Wanted: the rod of a small hydraulic damper that brakes a prosthetic knee, 1,500 a year. Measure along the rod from the piston's upper face.

The piston is aluminium, 10 mm thick, tapped M8 × 1 right through. At 56.5 mm begins the lower face of a steel eye, tapped M8 × 1 to a depth of 14 mm. With the damper fully out, the rod runs through a PTFE-lined bush of 10 mm bore (3 to 11 mm), a PTFE sealing ring for a 10 mm rod (at 14 mm) and a rubber wiper (17.5 to 21.3 mm, with a lip at its outer end that is 9.7 mm across when free). It then moves 34.6 mm inward and back with each full bend. These parts are slid on over the eye's end before the eye is fitted.

Thrust reaches 8.1 kN. The oil stands at up to 180 bar, and the outer end meets dust and splashes.

A sealing rod must be hard, smooth and rustproof, so it is 420 stainless, turned at the ends, hardened and ground.

Its running length is 9.95 mm across, which leaves 0.05 mm in the bush. The thrust gives 8.1 kN / 77.8 mm² = 104 MPa. At so short a length buckling is no issue, and the seals' standard size settles the diameter.

Each end steps down to an M8 × 1 stud, 10 mm long. The steps form shoulders, 56.5 mm apart, against which piston and eye are tightened. If a thread had to carry all the thrust, its 6.6 mm core would see 237 MPa. A 1.6 mm relief behind each thread lets the shoulders seat fully.

The eye's end has a short lead-in, 0.2 mm deep over 0.3 mm. Its end is 9.55 mm across and enters the wiper's lip, and the edge where it begins is polished, so that the seals slide on without being cut. At full stroke the lip reaches 21.3 + 34.6 = 55.9 mm. The washer under the cylinder, picked to suit at assembly, can raise the wiper by another 0.25 mm, to 56.15 mm. The lead-in begins at 56.2 mm, clear of both. A slimmer one, 0.3 mm deep over 1 mm, would begin at 55.5 mm: even without the thicker washer the lip's tip would run 0.4 mm onto the slope, hardly touch the rod there and could let dust in.

The model, in CadQuery:

```python
"""Piston rod. z runs up the rod from the damper's lower pivot, so the piston's upper face lies at z = 94.5."""

from math import copysign
import cadquery as cq

DAMPER_LENGTH = 170
RELIEF = 1.6
ROD_D = 10
ROD_PLAY = 0.05
ROD_THREAD = (8, 1)
ROD_STUD = 10
PISTON_Z = (84.5, 94.5)
EYE_NECK = (13, 19)
ROD_LEAD_IN = (0.2, 0.3)  # depth and length; the wiper's lip stays clear of it at full stroke, and its edge is polished


def turned(*points):
    """Revolves an outline of (radius, z) about z."""
    return cq.Workplane("XZ").polyline(points).close().revolve(360, (0, 0), (0, 1))


def threaded(thread, tip, shoulder, relief=RELIEF):
    """The points of an outside thread, from its chamfered tip to the relief at its shoulder."""
    r, way, root = thread[0] / 2, copysign(1, shoulder - tip), thread[0] / 2 - 0.7 * thread[1]
    return (root, tip), (r, tip + way * 0.7 * thread[1]), (r, shoulder - way * relief), (root, shoulder - way * relief), (root, shoulder)


r, low, high = (ROD_D - ROD_PLAY) / 2, PISTON_Z[1], DAMPER_LENGTH - EYE_NECK[1]
rod = turned(
    (0, low - ROD_STUD),
    *threaded(ROD_THREAD, low - ROD_STUD, low),
    (r, low),
    (r, high - ROD_LEAD_IN[1]),
    (r - ROD_LEAD_IN[0], high),
    *threaded(ROD_THREAD, high + ROD_STUD, high)[::-1],
    (0, high + ROD_STUD),
)

result = rod
```
